The rim joins a hollow rubber-like tyre to a driven axle of a 500 g toy car that may fall 900 mm on its wheels, and 400,000 are needed a year. Along z, outward from the tyre's middle, the tyre's two beads lie from 12.1 to 15 mm on each side with a bore of 35.4 mm, the 3 mm steel axle ends at z = 11.7 and brings up to 0.083 N m, and the axle's bearing boss faces the wheel at z = −17.1. The axle's gear lets the axle slide 0.2 mm either way. A three-cornered hub cap, reaching 14.6 mm from the axis, sits at z = 13.6 and has three hooks, 2.2 mm wide and 8 to 9 mm from the axis, whose barbs reach out to 9.55 mm and must catch behind a ledge at z = 10.4.

Tyre and axle are both held by fit alone, so the rim needs no glue. It is injection moulded in ABS. The bead seats are 36 mm across, which stretches the tyre by 1.7 percent. Between them a band rises to 37.6 mm, and its steps stop the beads from walking sideways. The mould parts in the middle of this band, so the parting line and gate are hidden under the tyre.

A 1.3 mm web near the outer face carries a long hub of 6.2 mm. It ends at z = −16.8, 0.3 mm from the bearing boss, and so stays clear of it when the axle slides inward by its 0.2 mm. The bore is 2.96 mm over the axle's last 12 mm and slightly wider before that, which guides the axle in. Three ribs brace the hub to the band against a landing.

For the cap there are three slots through thickened places of the web, with their ledges at z = 10.4. Twelve openings form the spokes.

The part in build123d (millimetres):

```python
"""Rim."""

import math
from build123d import *

WALL = 1.5
THIN = 1.3  # walls of the small mouldings
DRAFT = 1.0
RIB_DRAFT = 0.6
CUT = Mode.SUBTRACT
SPARE = Mode.PRIVATE
RIM_R, RIM_HALF, RIM_BAND_R, RIM_BAND_HALF = 18, 15, 18.8, 11.6
RIM_WEB, RIM_DISH_R, RIM_SLOTS, RIM_HUB_D, RIM_HUB_END = 13.6, 14.8, 12, 6.2, -16.8
HOOK_R = 7.8
HOOK_T = 1.15
HOOK_W = 2.2
HOOK_CATCH = 10.4
AXLE_D = 3
AXLE_L = 48
AXLE_GRIP = 2.96
RIM_GRIP_L = 12
POD_HALF = 8
WHEEL_Z = 29.5
POD_FLOOR = POD_HALF - WALL


def tan(degrees):
    return math.tan(math.radians(degrees))


CENTRE = [(0, 0)]


def profile(corners, inset=0.0, least=0.2):
    """The sketch of an outline with its corners rounded, moved inward by inset; no radius falls under least."""
    points, edges, ends = [Vector(*c[:2]) for c in corners], [], []
    for k, corner in enumerate(corners):
        come, go = (points[k] - points[k - 1]).normalized(), (points[(k + 1) % len(points)] - points[k]).normalized()
        left_in, left_out = Vector(-come.Y, come.X), Vector(-go.Y, go.X)
        tip = points[k] + (left_in + left_out) * (inset / (1 + left_in.dot(left_out)))
        if len(corner) == 2:
            ends.append((tip, None, tip))
            continue
        turn = math.atan2(come.cross(go).Z, come.dot(go))
        radius = max(corner[2] - math.copysign(1, turn) * inset, least)
        leg = radius * math.tan(abs(turn) / 2)
        ends.append((tip - come * leg, tip + (go - come).normalized() * radius * (1 / math.cos(turn / 2) - 1), tip + go * leg))
    for (start, middle, end), following in zip(ends, ends[1:] + ends[:1]):
        edges += [Edge.make_three_point_arc(start, middle, end)] if middle is not None else []
        edges.append(Edge.make_line(end, following[0]))
    return Face(Wire(edges))


def rect(x0, x1, y0, y1, *radius):
    (x0, x1), (y0, y1) = sorted((x0, x1)), sorted((y0, y1))
    return [(x0, y0, *radius), (x1, y0, *radius), (x1, y1, *radius), (x0, y1, *radius)]


def blend(sections, mode=Mode.ADD):
    """Lofts straight from one sketch to the next; sides that are flat become true planes."""
    solid = loft(sections, ruled=True, mode=SPARE).solid()
    flat = lambda face: face.geom_type == GeomType.BSPLINE and len(face.edges()) == 4 and face.is_planar
    if any(map(flat, solid.faces())):
        solid = Solid(Shell([Face(Wire.make_polygon([e @ 0 for e in f.outer_wire().order_edges()])) if flat(f) else f for f in solid.faces()]))
    return solid if mode == SPARE else add(solid, mode=mode)


def stack(corners, levels, on=Plane.XY, mode=Mode.ADD):
    """Lofts one outline through levels (z, inset)."""
    return blend([on.offset(z) * profile(corners, inset) for z, inset in levels], mode)


def pad(corners, z0, z1, inset=0.0, draft=DRAFT, on=Plane.XY, mode=Mode.ADD):
    """Extrudes an outline from z0, narrowing by its draft toward z1."""
    return stack(corners, [(z0, inset), (z1, inset + abs(z1 - z0) * tan(draft))], on, mode)


def spin(section, axis=Axis.Z, on=Plane.XZ, mode=Mode.ADD):
    """Revolves a section of straight lines."""
    return revolve(on * Face(Wire.make_polygon(section)), axis, mode=mode)


def turn_at(spots, rows, on=Plane.XY, mode=Mode.ADD):
    """Revolves rows (radius, z) into a round feature, and patterns it at the spots."""
    feature = Solid.revolve(Plane.XZ * Face(Wire.make_polygon([(0, rows[0][1]), *rows, (0, rows[-1][1])])), 360, Axis.Z)
    add([Location(on) * Pos(x, y) * feature for x, y in spots], mode=mode)


def posts(spots, d, z0, z1, draft=RIB_DRAFT, on=Plane.XY, mode=Mode.ADD):
    """Round bosses or holes, d across at z0 and narrowing by their draft toward z1."""
    turn_at(spots, [(d / 2, z0), (d / 2 - abs(z1 - z0) * tan(draft), z1)], on, mode)


under = RIM_WEB - THIN
with BuildPart() as rim:
    spin([(RIM_R - 1.2, -RIM_HALF), (RIM_R - 0.05, -RIM_HALF), (RIM_R, -RIM_BAND_HALF - 0.45), (RIM_BAND_R - 0.15, -RIM_BAND_HALF), (RIM_BAND_R, 0), (RIM_BAND_R - 0.15, RIM_BAND_HALF),
          (RIM_R, RIM_BAND_HALF + 0.45), (RIM_R - 0.05, RIM_HALF - 0.4), (RIM_R - 0.45, RIM_HALF), (RIM_DISH_R + 0.6, RIM_HALF), (RIM_DISH_R, RIM_WEB), (0, RIM_WEB), (0, under),
          (RIM_DISH_R + 0.8, under), (RIM_R - 1.5, under - 0.6)])
    posts(CENTRE, RIM_HUB_D, RIM_HUB_END, under, -RIB_DRAFT)
    for k in range(3):
        turned = Plane.XY.rotated((0, 0, 120 * k))
        pad(rect(-RIM_R + 1, -2.5, -0.7, 0.7), under, -2, draft=RIB_DRAFT, on=turned)  # rib
        pad(rect(HOOK_R - 2, HOOK_R + 2.6, -2.6, 2.6, 0.8), under, HOOK_CATCH, on=turned)  # catch for the cap's hook
        pad(rect(HOOK_R - 0.8, HOOK_R + HOOK_T + 0.15, -HOOK_W / 2 - 0.3, HOOK_W / 2 + 0.3), HOOK_CATCH, RIM_WEB, draft=-DRAFT, on=turned, mode=CUT)
    for k in range(RIM_SLOTS):
        pad([(11.2, -1.9, 0.6), (14.2, -2.5, 0.6), (14.2, 2.5, 0.6), (11.2, 1.9, 0.6)], under - 0.1, RIM_HALF, draft=-2, on=Plane.XY.rotated((0, 0, (k + 0.5) * 360 / RIM_SLOTS)), mode=CUT)
    tip = AXLE_L - POD_FLOOR - 0.3 - WHEEL_Z
    turn_at(CENTRE, [(AXLE_D / 2 + 0.5, RIM_HUB_END), (AXLE_D / 2 + 0.18, RIM_HUB_END + 0.4), (AXLE_D / 2 + 0.03, tip - RIM_GRIP_L - 0.3), (AXLE_GRIP / 2, tip - RIM_GRIP_L), (AXLE_GRIP / 2, tip)], mode=CUT)

result = rim.part
```
